The button on the back of a small drone passes a finger's push to a switch on the circuit board below. Datum: the middle of the switch's plunger, at its top; y toward the tail, z up.

- Switch: clicks at 1.6 N after 0.25 mm.
- Shell opening: a five-sided shape pointing forward, with corners at (0, -7.5), (±5.3, 0.5) and (±3.5, 5), plus 0.3 mm all round.
- Shell over the switch: outside at z 4.8, inside at z 3.7, falling about 8° toward the tail.
- Fixing points: two 1.2 mm pegs at x ±1.8, y -17, hanging from pads whose faces lie at z 1.9 and end at y -15.3.
- The button must return by itself, not rattle, and not come out through the opening.
- The total push should stay near 2 N.
- Needed: 100,000 a year.

A loose cap needs guides and rattles, so I hang the button on a leaf and mould both as one ABS piece. The leaf is 6.6 mm wide and 1 mm thick, and is glued on the two pegs. About 8 mm of it is free to bend. Pressed 0.25 mm at the switch, it resists with some 0.3 N, which makes the total 1.9 N. The stress is about 4 MPa, so it won't tire.

The cap fills the opening with 0.3 mm of air round it and stands 0.6 mm above the shell, where a finger finds it. Its top is curved across and slopes 8° with the back. A flange 0.8 mm wide runs round its foot inside the shell. That is wider than the gap, so the cap can't be pulled out.

The cap is hollow, with 1 mm walls, to avoid sinks on the visible face. A stem 1.8 mm across comes down in the middle and ends on the plunger. A solid one would be 1.9 mm thick where it meets the 1 mm roof, and would draw a sink in the middle of the visible face. So the stem is a cross of two ribs, 1.8 mm wide and 0.5 mm thick at the tip; with their draft they are 0.6 mm thick at the roof.

CAD program (CadQuery, mm):

```python
"""Power button. The brief's datum, the middle of the plunger's top, lies at (0, 25, 30.9) here."""

import math
import cadquery as cq

WALL = 1.0
DRAFT = 0.7  # ribs, bosses and bores
SIDES = (1, -1)
STRIP_PEG_D = 1.2
BUTTON_PLAN = [(0, 17.5), (5.3, 25.5), (3.5, 30), (-3.5, 30), (-5.3, 25.5)]
BUTTON_Y, BUTTON_TOP, BUTTON_SLOPE, BUTTON_CROWN_R = 25, 36.3, 8, 16
BUTTON_FLANGE_Z = 31.8
STEM_W, STEM_T = 1.8, 0.5  # each rib of the stem's cross, at its tip
LEAF_W, LEAF_Y, LEAF_PEG_X, LEAF_PAD_L = 6.6, 8, 1.8, 3.4  # the button hangs on a leaf from two pegs at this y
FLIGHT_T = 1.0
FLIGHT_Z = 25.6
FLIGHT_TOP = FLIGHT_Z + FLIGHT_T
SWITCH_H = 4.3


def lean(height, draft=DRAFT):
    return abs(height) * math.tan(math.radians(draft))


def tapered(plan, root, tip, draft=DRAFT):
    """A flat sketch raised from height root to height tip, narrowing by the draft."""
    return cq.Workplane("XY", origin=(0, 0, root)).placeSketch(plan).extrude(tip - root, taper=draft)


def rib(width, length, root, tip, draft=DRAFT):
    """A drafted block under the button's middle, width by length at its tip."""
    grow = 2 * lean(tip - root, draft)
    return (
        cq.Workplane("XY", origin=(0, BUTTON_Y, root))
        .workplane(invert=True)
        .rect(width + grow, length + grow)
        .extrude(root - tip, taper=draft)
    )


def button_plan(grow=0.0):
    outline = cq.Wire.makePolygon([cq.Vector(x, y, 0) for x, y in BUTTON_PLAN], close=True)
    if grow:
        outline = outline.offset2D(grow, "intersection")[0]
    return cq.Sketch().face(outline).vertices().fillet(max(1 + grow, 0.4)).reset()


def leaf_holes():
    return (
        cq.Workplane("XY", origin=(0, 0, BUTTON_FLANGE_Z))
        .pushPoints([(side * LEAF_PEG_X, LEAF_Y) for side in SIDES])
        .circle((STRIP_PEG_D + 0.15) / 2 + lean(WALL))
        .extrude(WALL, taper=DRAFT)
    )


def crown(drop):
    return (
        cq.Workplane("XZ")
        .circle(BUTTON_CROWN_R)
        .extrude(15, both=True)
        .translate((0, 0, -BUTTON_CROWN_R))
        .rotate((0, 0, 0), (1, 0, 0), -BUTTON_SLOPE)
        .translate((0, BUTTON_Y, BUTTON_TOP - drop))
    )


leaf_start = LEAF_Y - LEAF_PAD_L / 2
leaf = (
    cq.Workplane("XY", origin=(0, (leaf_start + BUTTON_Y) / 2, BUTTON_FLANGE_Z))
    .placeSketch(cq.Sketch().rect(LEAF_W, BUTTON_Y - leaf_start).vertices().fillet(1).reset())
    .extrude(WALL, taper=DRAFT)
)

button = (
    tapered(button_plan(), BUTTON_FLANGE_Z, 39)
    .intersect(crown(0))
    .union(tapered(button_plan(0.8), BUTTON_FLANGE_Z, BUTTON_FLANGE_Z + WALL))  # flange; leaf and stem follow
    .union(leaf)
    .cut(leaf_holes())
    .cut(tapered(button_plan(-WALL), BUTTON_FLANGE_Z, 38).intersect(crown(WALL)))
)
for width, length in ((STEM_W, STEM_T), (STEM_T, STEM_W)):  # a cross, since a solid stem would sink the roof
    button = button.union(rib(width, length, BUTTON_TOP - 0.6, FLIGHT_TOP + SWITCH_H))

result = button
```
